- The front of a desk fountain pen: fingers hold it, nib and feed sit in it, and it closes the parking socket. Datum: its front face, pen's tail upward.
- Nib and feed: 6 mm across the nib's shank to 8.5. The feed narrows from 5.76 to 5.55 mm at 18.5, then has a 4.4 mm stem with a 4.56 mm ring. Two crush ribs along the feed's underside, on a 6.02 mm circle as far as 7.5, wedge the nib's shank, which is less than half a ring, against the bore. Both must hold by friction and pull out.
- Barrel: begins at 20, 9.2 mm across, with an M7.5 × 0.5 thread 7 mm deep and an inner wall at 28. A 2 mm rubber washer, 6.8 mm outside, lies on that wall and wants 10 to 25% squeeze.
- Socket: a shoulder opening from 7.55 to 8.45 mm meets the front edge; two springy pads 8.12 mm apart stand 1.2 mm behind it. The guide is 8.95 mm wide at 13.
- Writing load: 5 N, 12 mm ahead.
- 10,000 a year.

The front edge has two duties in the socket: it seals on the shoulder and snaps past the pads. A lip 8.2 mm across does both, with a 0.08 mm pinch. Behind it the grip falls to a 7.7 mm waist, so the crests of the seated pads stand about 0.1 mm clear. From there it swells to 9.2 mm at the barrel and gives the fingers a slope to rest on.

Inside, the feed's ribs wedge the nib's shank against a 5.96 mm bore: the shank overlaps it by 0.02 mm a side and the ribs by 0.03 mm, which they lose by crushing. The bore narrows to 5.75 mm and ends at 18.5 in a step to 4.5 mm, which stops the feed. The wall at the waist is still 0.87 mm.

The threaded spigot is 6.4 mm long. Screwed home, it leaves 1.6 mm for the 2 mm washer: 20% squeeze.

ABS takes a polish and keeps its shape in ink. The piece is moulded round two cores; the thread is then cut, the nib's and feed's seats reamed and the outside polished.

CAD program (CadQuery, mm):

```python
"""Grip."""

import cadquery as cq

LEAD_IN = 0.4
GRIP_AT = 12
BARREL_AT = 32
NIB_D = 6
NIB_IN = 8.5
NIB_TIGHT = 0.04
FEED_IN = 18.5
FEED_BORE = 5.75
FEED_SEAT = 4.5
LIP_D, LIP_T, WAIST_D, WAIST_Z, GRIP_D = 8.2, 0.7, 7.7, 2.2, 9.2
SPIGOT_M = 7.5
SPIGOT_L = 6.4
GRIP_L = BARREL_AT - GRIP_AT
GRIP_BORE = NIB_D - NIB_TIGHT

# The flare leaves the waist parallel to the axis and ends on the lip
flare_out = (LIP_D - WAIST_D) / 2
flare_r = (flare_out**2 + (WAIST_Z - LIP_T) ** 2) / (2 * flare_out)

grip = (
    cq.Workplane("XZ")
    .moveTo(GRIP_D / 2, GRIP_L)
    .sagittaArc((WAIST_D / 2, WAIST_Z), 0.1)
    .radiusArc((LIP_D / 2, LIP_T), -flare_r)
    .lineTo(LIP_D / 2, 0)
    .lineTo(0, 0)
    .lineTo(0, GRIP_L)
    .close()
    .revolve(360, (0, 0, 0), (0, 1, 0))
    .faces("<Z")
    .edges()
    .fillet(0.2)
)

spigot = (
    cq.Workplane("XY", origin=(0, 0, GRIP_L))
    .circle(SPIGOT_M / 2)
    .extrude(SPIGOT_L)
    .faces(">Z")
    .edges()
    .chamfer(LEAD_IN)
)

bore = (
    cq.Workplane("XZ")
    .polyline([
        (0, 0),
        (GRIP_BORE / 2, 0),
        (GRIP_BORE / 2, NIB_IN),
        (FEED_BORE / 2, FEED_IN),
        (0, FEED_IN),
    ])
    .close()
    .revolve(360, (0, 0, 0), (0, 1, 0))
)

result = grip.union(spigot).cut(bore).faces(">Z").workplane().hole(FEED_SEAT)
```
